Inside a flat wrist-cuff lock, two identical pieces lie on each other and hold the side plates 2.4 mm apart: 80,000 a year. Origin: middle rivet; x toward the cuff's hinge; angles anticlockwise.
- Rivets, 2.5 mm: (0, 0), (5.5, ±18).
- Plate edge, not to be passed: (−4, ±8.5), (3.2, ±21.8), then (31, −24) below; above, (11, 22.4) and from there a hollow arc to (34, 29.5). Its corners are rounded to 2 mm.
- A wire loop round the middle rivet, 14.3 × 8.2 mm, centred at (−3.4, 0), leaves through the back.
- Pawl: pin at (13.6, 9.4). Its tail points to −75°, 28 mm long at the back edge, which lies 4 mm off the centre line; its front corner reaches further, to (21.8, −19.7). Its lever points to 83°, 20 mm long, 3.4 mm wide. These pieces stop it 9° clockwise and 1.5° anticlockwise of this.
- Its spring, 2.2 mm thick, starts at (1.6, −13.3) and runs at 10.5°.
- The toothed bow enters from below, beyond x = 23.

The piece is a C-shaped wall round the pawl, open toward the bow. Two layers make the gap, so each is 1.2 mm S355 strip. The narrowest web, in the lower wall beside the pawl's tail, is 1.8 mm. That is one and a half times the thickness and blanks cleanly; in a single 2.4 mm piece it would be less than one thickness.

The loop's slot takes away the metal round the middle rivet, so the two outer rivets locate the piece. The slot clears the loop by 0.3 mm.

Both stops are edges of the blank and cost nothing. The inner face is cut to the line of the pawl's tail at 9° of lift, and the upper end to the edge of the lever at 1.5° of drop. A 2.8 mm pocket seats the spring. The lower wall ends at x = 21, clear of the bow.

Corners are rounded to 0.5 mm for the punch, and the four on the plate's edge to 2 mm, like the plate's own. The piece is tumbled and nickel-chrome plated, as its edge shows.

The model, in FreeCAD:

```python
"""Spacer. Wall of the lock. One end stops the lever while the bow is out, and the inner face stops the lifted pawl."""

import math

import FreeCAD as App
import Part
from FreeCAD import Vector

EYE_WIRE, EYE_SLOT_L, EYE_SLOT_W = 2.4, 9.5, 3.4  # the wire fills the gap between the cheeks
SHEET = 1.2
BACK, CORNER, JAW = Vector(-4, 8.5, 0), Vector(3.2, 21.8, 0), Vector(31, -24, 0)
NECK, SHOULDER = Vector(11, 22.4, 0), Vector(34, 29.5, 0)
CORNER_R = 2
PUNCH_R = 0.5
RIVETS = [(0, 0), (5.5, 18), (5.5, -18)]
RIVET_D = 2.5
PAWL_PIN = Vector(13.6, 9.4, 0)
PLAY = 0.2
LEVER_L, LEVER_W, LEVER_ANGLE = 20, 3.4, 83
HUB_R = 4
TAIL_ANGLE = -75
PAWL_LIFT, PAWL_DROP = 9, 1.5  # to its stops; it drops further with the bow out, so that the teeth seat it and not the stop
SPRING_L = 14.5
SPRING_AT = 20
NOTCH = 1
POCKET_W = 2.8
SPACER_END = 21  # the bow enters beyond it
SPACER_WALL, SPACER_WEB, RIVET_LAND, STOP_AT, EYE_PLAY = 19.5, 6.8, 3.8, 13, 0.3  # inner faces
PAWL_ROOM = Vector(16, -21, 0)  # the wall steps out round the pawl's tail


def polar(radius, angle):
    return Vector(radius * math.cos(math.radians(angle)), radius * math.sin(math.radians(angle)), 0)


def on_pawl(along, left, arm=TAIL_ANGLE):
    return PAWL_PIN + polar(along, arm) + polar(left, arm + 90)


def at_height(point, angle, y):
    """Where the line through a point at an angle reaches the height y."""
    return Vector(point.x + (y - point.y) / math.tan(math.radians(angle)), y, 0)


def stands_on(edge, points):
    """Whether an upright edge stands on one of the points."""
    center = edge.CenterOfMass
    return any(math.hypot(center.x - p.x, center.y - p.y) < 0.01 for p in points)


def upright_edges(shape):
    return [edge for edge in shape.Edges if abs(edge.tangentAt(edge.FirstParameter).z) > 0.99]


def plate(*curves):
    """Sheet within an outline of curves that join end to end."""
    edges = [edge for curve in curves for edge in curve.Edges]
    return Part.Face(Part.Wire(edges)).extrude(Vector(0, 0, SHEET))


SPRING_ANGLE = TAIL_ANGLE + 90 - PAWL_LIFT / 2
SPRING_TIP = on_pawl(SPRING_AT, NOTCH - HUB_R)
SPRING_FOOT = SPRING_TIP - polar(SPRING_L, SPRING_ANGLE)
EYE_X = (RIVET_D + PLAY - EYE_SLOT_L) / 2  # the eye bears on the middle rivet
EYE_ROOM_L = EYE_SLOT_L + 2 * (EYE_WIRE + EYE_PLAY)
EYE_ROOM_W = EYE_SLOT_W + 2 * (EYE_WIRE + EYE_PLAY)

lifted, dropped = TAIL_ANGLE - PAWL_LIFT, LEVER_ANGLE + PAWL_DROP
rest = on_pawl(0, LEVER_W / 2, dropped)
stop = on_pawl(0, -HUB_R, lifted)

# Rim of the lock cover
corners = [Vector(CORNER.x, -CORNER.y, 0), Vector(BACK.x, -BACK.y, 0), BACK, CORNER]
tangent = (NECK - CORNER).normalize()  # the arc runs on from the straight rim
chord = SHOULDER - NECK
arc_middle = NECK + (tangent * chord.Length + chord) * (
    chord.Length / (2 * (chord.Length + tangent.dot(chord)))
)
case = plate(
    Part.makePolygon([SHOULDER, JAW, *corners, NECK]),
    Part.Arc(NECK, arc_middle, SHOULDER).toShape(),
)

# Inner faces, with the land round the upper rivet
land_x, land_y = RIVETS[1]
land_start = Vector(SPACER_WEB, land_y - math.sqrt(RIVET_LAND**2 - (SPACER_WEB - land_x) ** 2), 0)
land_end = Vector(land_x + math.sqrt(RIVET_LAND**2 - (SPACER_WALL - land_y) ** 2), SPACER_WALL, 0)
wall = plate(
    Part.makePolygon([
        Vector(2 * BACK.x, JAW.y, 0),
        Vector(SPACER_END, JAW.y, 0),
        Vector(SPACER_END, PAWL_ROOM.y, 0),
        PAWL_ROOM,
        at_height(stop, lifted, -SPACER_WALL),
        on_pawl(STOP_AT, -HUB_R, lifted),
        Vector(SPACER_WEB, 0, 0),
        land_start,
    ]),
    Part.Arc(land_start, Vector(land_x + RIVET_LAND, land_y, 0), land_end).toShape(),
    Part.makePolygon([
        land_end,
        at_height(rest, dropped, SPACER_WALL),
        on_pawl(LEVER_L, LEVER_W / 2, dropped),
        Vector(2 * BACK.x, SHOULDER.y, 0),
        Vector(2 * BACK.x, JAW.y, 0),
    ]),
)

spring_pocket = Part.makeBox(SPRING_L, POCKET_W, SHEET, Vector(0, -POCKET_W / 2, 0))
spring_pocket = spring_pocket.rotated(Vector(0, 0, 0), Vector(0, 0, 1), SPRING_ANGLE).translated(SPRING_FOOT)

# Room for the eye, open at the back
eye_end = EYE_X + (EYE_ROOM_L - EYE_ROOM_W) / 2
eye_top, eye_bottom = Vector(eye_end, EYE_ROOM_W / 2, 0), Vector(eye_end, -EYE_ROOM_W / 2, 0)
eye_room = plate(
    Part.makePolygon([
        eye_top,
        Vector(2 * BACK.x, EYE_ROOM_W / 2, 0),
        Vector(2 * BACK.x, -EYE_ROOM_W / 2, 0),
        eye_bottom,
    ]),
    Part.Arc(eye_bottom, Vector(eye_end + EYE_ROOM_W / 2, 0, 0), eye_top).toShape(),
)

# Edges where the rim runs on smoothly
smooth = [NECK, eye_top, eye_bottom]

spacer = wall.common(case).cut(spring_pocket).cut(eye_room)
spacer = spacer.makeFillet(
    PUNCH_R, [edge for edge in upright_edges(spacer) if not stands_on(edge, corners + smooth)]
)
spacer = spacer.makeFillet(CORNER_R, [edge for edge in upright_edges(spacer) if stands_on(edge, corners)])
for x, y in RIVETS[1:]:
    spacer = spacer.cut(Part.makeCylinder((RIVET_D + PLAY) / 2, SHEET, Vector(x, y, 0)))

result = spacer
Part.show(result)
```
